Design the upright cage member at the waist of a caged drone. It guards the rotors, joins the cage's top and bottom rims, and is one of the craft's feet.

In its plane, u points outward from the middle of the upper belt and z up from the floor. It passes two belt plates at z = 134.5 to 136 and 93 to 94.5, through notches 2.3 mm wide with roots at u = −4.7 and −8.7. Fittings with 2.2 mm slots hold it by M2.5 cross screws at (0.8, 145.5), (−4.2, 83.5), (−94, 313.5) and (−117, 7). The last two slots have roofs at z = 318.2 and 11.7, and the rims' edges are at u = −103 and −126.

The rotor, 127 mm in radius about an upright axis at u = −118 and 103 mm to one side of the member's plane, crosses that plane inside u = −42 at z = 160 to 175. Stay within u = 35 and z = 320. A post may strike the outermost point with 200 N, without lasting bend. It must slide out outward for replacement. 240 a year.

All four fittings lie in one plane, so the rib can be a flat strip, laser-cut from 2 mm 7075-T6 and anodised. It is uncut from rim to rim and slides in from outside.

It bulges to u = 11.7 at about z = 195, so that a post meets the rib before the belt, and stays about 28 mm from the rotor. From there it runs inward to both rims. A short flat near the lower end stands on the floor.

The strip is 10 mm wide above and tapers to 8 mm below the shoulder. The blow acts about 60 mm above the upper belt, whose notch backs the strip: 200 × 60 = 12,000 N mm. There the strip is 9 mm wide, which gives about 440 MPa, even if the top rim doesn't help. The alloy yields near 500 MPa. The knees are rounded, 5 mm inside, so that no sharp corner starts a crack.

The part in build123d (millimetres):

```python
"""Side rib, drawn lying flat: the brief's u is x here, its z is y, and the thickness runs along z."""

from math import cos, radians, sin
from build123d import *

PLATE_T, CAGE_T = 1.5, 2
SLOT_PLAY = 0.3
MOULD_PLAY = 0.2
M25_HOLE = 2.7
MOTOR_X, MOTOR_Y = 157, 181
DECK_Z, FRAME_GAP = 136, 40
CEILING_Z = DECK_Z - PLATE_T
FLOOR_Z = CEILING_Z - FRAME_GAP
BELLY_Z = FLOOR_Z - PLATE_T
LOBE_R = 148
WAIST_X = 275
LOWER_INSET = 5  # the lower belt follows the lean of the ribs
CORNER_ANGLE = 45
HEIGHT = 320
END_RIB_X, SIDE_RIB_Y = 75, 78
RIB_W_TOP, RIB_W_FOOT, RIB_R = 10, 8, 5
SHOULDER, LOWER_KNEE = (7, 196), (-6, 70)
RIB_KNEES = {"corner": (-94, -133), "end": (-74, -105), "side": (-51, -80)}  # u of the top knee and of the foot
SOLE_L = 8
RIM_W = 10
TOP_RIM, BOTTOM_RIM = (167, 199, 224), (144, 174, 195)  # middle of the side, end and corner bars from the centre
TEE_H = 3.5
TEE_L = 20
TEE_ROOF = 1.8
TEE_BOLT = (14, -3)
TOP_RIM_Z, BOTTOM_RIM_Z = HEIGHT - TEE_H, 10
SADDLE_BOLT = (0.8, 9.5)


def polar(r, angle, origin=(0, 0)):
    return origin[0] + r * cos(radians(angle)), origin[1] + r * sin(radians(angle))


MOTOR = (MOTOR_X, MOTOR_Y)
RIB_STATIONS = {"corner": (polar(LOBE_R, CORNER_ANGLE, MOTOR), CORNER_ANGLE), "end": ((END_RIB_X, MOTOR_Y + LOBE_R), 90), "side": ((WAIST_X, SIDE_RIB_Y), 0)}


def rim_u(kind, rim):
    """Where a rib meets the middle of a rim."""
    (x, y), angle = RIB_STATIONS[kind]
    return dict(zip(("side", "end", "corner"), rim))[kind] - x * cos(radians(angle)) - y * sin(radians(angle))


def rounded(corners):
    """A polygon of (x, y, corner radius)."""
    with BuildSketch() as shape:
        Polygon(*[c[:2] for c in corners], align=None)
        for x, y, r in corners:
            if r:
                fillet(shape.vertices().sort_by_distance((x, y, 0))[0], r)
    face = shape.sketch.face()
    return face if face.normal_at().Z > 0 else -face


def strip(rows):
    """A bent strip about a middle line of (u, z, width), with rounded knees."""
    left, right = [], []
    for k, (u, z, width) in enumerate(rows):
        here = Vector(u, z)
        before = (here - Vector(rows[k - 1][:2])).normalized() if k else None
        after = (Vector(rows[k + 1][:2]) - here).normalized() if k + 1 < len(rows) else before
        before = before or after
        turn = before.cross(after).Z
        across = Vector(0, 0, 1).cross(before + after) * (width / 2 / (1 + before.dot(after)))
        radii = (1, 1) if k in (0, len(rows) - 1) else (RIB_R, RIB_R + width) if turn > 0 else (RIB_R + width, RIB_R)
        left.append((*tuple(here + across)[:2], radii[0]))
        right.append((*tuple(here - across)[:2], radii[1]))
    return rounded(left + right[::-1])


kind = "side"

knee, foot = RIB_KNEES[kind]
top, bottom, under_roof = rim_u(kind, TOP_RIM), rim_u(kind, BOTTOM_RIM), TEE_H - TEE_ROOF - MOULD_PLAY
head_z, toe_z, butt = TOP_RIM_Z + under_roof - RIB_W_TOP / 2, BOTTOM_RIM_Z + under_roof - RIB_W_FOOT / 2, RIM_W / 2 + SLOT_PLAY + MOULD_PLAY
outline = strip([(top + butt, head_z, RIB_W_TOP), (top + TEE_L + 2, head_z, RIB_W_TOP), (knee, HEIGHT - RIB_W_TOP / 2, RIB_W_TOP),
                 (*SHOULDER, RIB_W_TOP), (*LOWER_KNEE, RIB_W_FOOT), (foot, RIB_W_FOOT / 2, RIB_W_FOOT), (foot - SOLE_L, RIB_W_FOOT / 2, RIB_W_FOOT),
                 (bottom + TEE_L + 2, toe_z, RIB_W_FOOT), (bottom + butt, toe_z, RIB_W_FOOT)])
with BuildPart() as part:
    with BuildSketch():
        add(outline)
        with Locations((top + TEE_BOLT[0], TOP_RIM_Z + TEE_BOLT[1]), (bottom + TEE_BOLT[0], BOTTOM_RIM_Z + TEE_BOLT[1]),
                       (SADDLE_BOLT[0], DECK_Z + SADDLE_BOLT[1]), (SADDLE_BOLT[0] - LOWER_INSET, BELLY_Z - SADDLE_BOLT[1])):
            Circle(M25_HOLE / 2, mode=Mode.SUBTRACT)
    extrude(amount=CAGE_T)

result = part.part
```
